The hub lets a robot's front cross beam rock 2° each way on a fixed 24.95 mm pin. The pin's two supports face each other 95.5 mm apart. Measured back from the front one, the beam, a 15 mm steel plate with a 38 mm bore, lies from 7 to 22 mm, and the hub is fixed in it. Two bought flanged bushes run on the pin, one at each end of the hub: 28 mm outside, 10 mm long, with flanges 35 mm across and 1.5 mm thick. The castors push up with as much as 6.2 kN, 36.5 mm behind the front support when driving forward; in reverse they swivel round and push 7.5 mm ahead of it. Frame plates leave 80 mm of width round the hub. It is greaseless and works indoors; 800 a year.

The castors' force doesn't act in the plane of the beam, so the hub must resist tilting as well as load. It therefore fills the space between the supports: 92 mm long, which with two 1.5 mm flanges leaves 0.25 mm of play at each end. The bushes' middles are 82 mm apart. Driving forward, the front one takes about 4.0 kN, or 16 MPa on its 25 × 10 mm. With the castors swung round for reversing, the full 6.2 kN would put about 7.3 kN on it, or 29 MPa, which a PTFE-lined bronze bush still bears easily at such slow rocking.

It is turned from S355, which welds well to the beam. A 37.9 mm seat enters the beam's bore, and a shoulder up to 44 mm stops against the plate's back and sets the position. The wall is 8 mm along the body and about 5 mm in the seat.

Welding shrinks the bore, so it is turned with stock and reamed to 28 mm afterwards, in one pass for both bushes.

The part in build123d (millimetres):

```python
"""Beam hub, about its axis. z = 0 is its front end, 1.75 behind the front support, and z points back."""

from build123d import *

THICK_T = 8
WALL_X0 = -244
ARM_T = 15
PIN_COLLAR_T = 5.5
HUB_D = 44
HUB_SEAT_D = 38
BUSH_D = 28
BUSH_FLANGE = 1.5
BEAM_PLAY = 0.25
CASTER_X = 325
HUB_AT = PIN_COLLAR_T + BUSH_FLANGE
BEAM_X = -CASTER_X - ARM_T / 2
CHEEK_X = BEAM_X - HUB_AT - THICK_T


def rounded(points):
    """A polygon of (x, y, corner radius)."""
    with BuildSketch() as sketch:
        with BuildLine():
            Polyline(*[p[:2] for p in points], close=True)
        make_face()
        for x, y, r in points:
            if r:
                fillet(sketch.vertices().sort_by_distance((x, y, 0))[0], r)
    face = sketch.sketch.faces()[0]
    return face if face.normal_at().Z > 0 else -face


def section(points):
    """A half section of (radius, z), to be revolved about z."""
    return Plane.XZ * rounded([(*p, 0)[:3] for p in points])


BEAM_HUB_X = CHEEK_X + THICK_T + BEAM_PLAY + BUSH_FLANGE
BEAM_HUB_L = WALL_X0 - BEAM_PLAY - BUSH_FLANGE - BEAM_HUB_X


def hub_profile(length, shoulder):
    bore, seat, body = BUSH_D / 2, HUB_SEAT_D / 2 - 0.05, HUB_D / 2
    return [(bore + 0.5, 0), (seat - 0.5, 0), (seat, 0.5), (seat, shoulder), (body, shoulder), (body, length - 1), (body - 1, length), (bore + 0.5, length), (bore, length - 0.5), (bore, 0.5)]


BEAM_HUB_PROFILE = hub_profile(BEAM_HUB_L, BEAM_X + ARM_T - BEAM_HUB_X)

with BuildPart() as part:
    revolve(section(BEAM_HUB_PROFILE))

result = part.part
```
